Top plate of a transport robot's frame; it passes a 30 kg payload down. Datum: plate centre, x aft.

- Bulkhead flanges below, x ±108 to ±134, of 1.9 mm sheet bent outward from webs at x ±108: M5 at (±123, ±55/±165).
- Deck posts above: M6 at (±146, ±145), up to 270 N each.
- M4 studs: struts (±176, ±195); cover pins (±128, ±210), (±210, ±165), (210, ±70).
- M3 screws from above: (-190, ±120), (0, ±150), (150, ±120), (201, ±80/±120/±180), (±60, ±127).
- Lidar at (-170, 0): M3 at ±18 square, 3 mm dowels at y ±27, 25 mm grommet.
- Lamp grommets, 14 mm: (179, ±111), (156, ±194).
- Boards below are changed through it: x ±75, y ±117. Console leads: x 180 to 212, y ±50.

Covers stand at ±222 all round. 300 a year.

Everything on top meets the frame here, so one flat plate that holds all the positions is the simplest answer. It is laser-cut from 3.04 mm 5052, then drilled and tapped.

The thickness follows from the posts, which stand 38 mm outside the bulkheads' webs; the thinner flanges bend with the plate. Spreading at 45° from a 12 mm post, the load bends a strip 88 mm wide at the web. Without help from the struts it sees 270 × 38 / (88 × 3.04² / 6) = 76 MPa, under half of yield. It also gives the M3 screws from above six turns of thread, so those holes are tapped directly.

The outline is 439 mm square with 26 mm corners, 2.5 mm inside the covers. A 170 × 240 mm opening lets the boards and their plugs out, and its 20 mm corners spread the stress. A second opening of 36 × 104 mm passes the console's leads. The dowel holes are 3.2 mm, so the lidar can shift by only 0.1 mm each way.

The model, in build123d:

```python
"""Upper plate."""

import math
from build123d import *

PLATE = 3.04
CLEAR = {3: 3.4, 4: 4.5, 5: 5.5, 6: 6.6}  # ISO 273 clearance holes
SIDES = (-1, 1)


def pair(x, y):
    return [(x, -y), (x, y)]


def four(x, y, at=(0, 0)):
    return [(at[0] + i * x, at[1] + j * y) for i in SIDES for j in SIDES]


HALF = 225
WALL = 3
INSIDE = HALF - WALL
RIM_Z = 215
COVER_PLAY = 0.8  # over the covers and their upper lugs, for the scatter of the bent frame's height
CONSOLE_SCREWS = pair(201, 80)
LUG_HOLE = 12
SIDE_LUG_X = 128
TOP_LUG_Y = 165
PANEL_LUG_Y = 70
SIDE_LIGHT_AT = (34, 194)
REAR_LIGHT_AT = (179, 154)
SIDE_STRIP = 240
SIDE_STRIP_X = 27
REAR_STRIP = 80
REAR_STRIP_Y = 160
STRIP_GAP, LIGHT_WAY_D = 9, 14  # each strip's wires go down beyond its end, through a grommet that passes their JST PH plug
LIGHT_WAYS = pair(REAR_LIGHT_AT[0], REAR_STRIP_Y - REAR_STRIP / 2 - STRIP_GAP) + pair(SIDE_STRIP_X + SIDE_STRIP / 2 + STRIP_GAP, SIDE_LIGHT_AT[1])
FLOOR_SCREWS = pair(-190, 120) + pair(0, 150) + pair(150, 120)
CORNER_SCREWS = [(201, 120), (201, 180)]
POSTS = four(146, 145)
FRAME_HALF, FRAME_R = 219.5, 26
UPPER_Z = RIM_Z - PLATE
UPPER_SCREW_X, UPPER_SCREWS_Y = 123, (-165, -55, 55, 165)
STRUTS = four(176, 195)
HATCH_SCREWS = four(60, 127)
PLATE_WAY_D = 25
LIDAR_X = -170
LIDAR_SCREWS = four(18, 18)
LIDAR_DOWELS = pair(0, 27)


def circles(places, d):
    """Round holes in the sketch at hand."""
    with Locations(*places):
        Circle(d / 2, mode=Mode.SUBTRACT)


def at(x=0, y=0, z=0, turn=0):
    return Location((x, y, z), (0, 0, turn))


UPPER_SCREWS = [(s * UPPER_SCREW_X, y) for s in SIDES for y in UPPER_SCREWS_Y]
TOP_LUGS = ([at(x, y, UPPER_Z - COVER_PLAY, 90 * math.copysign(1, y)) for x, y in four(SIDE_LUG_X, INSIDE)] + [at(x, y, UPPER_Z - COVER_PLAY, 180 * (x < 0)) for x, y in four(INSIDE, TOP_LUG_Y)]
            + [at(x, y, UPPER_Z) for x, y in pair(INSIDE, PANEL_LUG_Y)])


def spots(places, offsets):
    """Where offsets on each of the places lie in plan."""
    return [tuple(round(v, 3) for v in (place * at(*offset)).position)[:2] for place in places for offset in offsets]


LUG_STUDS = spots(TOP_LUGS, [(-LUG_HOLE, 0)])
RIM_SCREWS = FLOOR_SCREWS + [(x, s * y) for s in SIDES for x, y in CORNER_SCREWS] + CONSOLE_SCREWS

with BuildPart() as plate:
    with BuildSketch():
        RectangleRounded(2 * FRAME_HALF, 2 * FRAME_HALF, FRAME_R)
        RectangleRounded(170, 240, 20, mode=Mode.SUBTRACT)  # under the service hatch
        with Locations((196, 0)):
            RectangleRounded(36, 104, 6, mode=Mode.SUBTRACT)  # cable way under the console
        circles(UPPER_SCREWS, CLEAR[5])
        circles(POSTS, CLEAR[6])
        circles(LUG_STUDS + STRUTS, 4)
        circles(RIM_SCREWS + HATCH_SCREWS, 3)  # tapped M3
        circles(spots([at(LIDAR_X)], LIDAR_SCREWS), CLEAR[3])
        circles(spots([at(LIDAR_X)], LIDAR_DOWELS), 3.2)
        circles([(LIDAR_X, 0)], PLATE_WAY_D)
        circles(LIGHT_WAYS, LIGHT_WAY_D)
    extrude(amount=PLATE)

result = plate.part
```
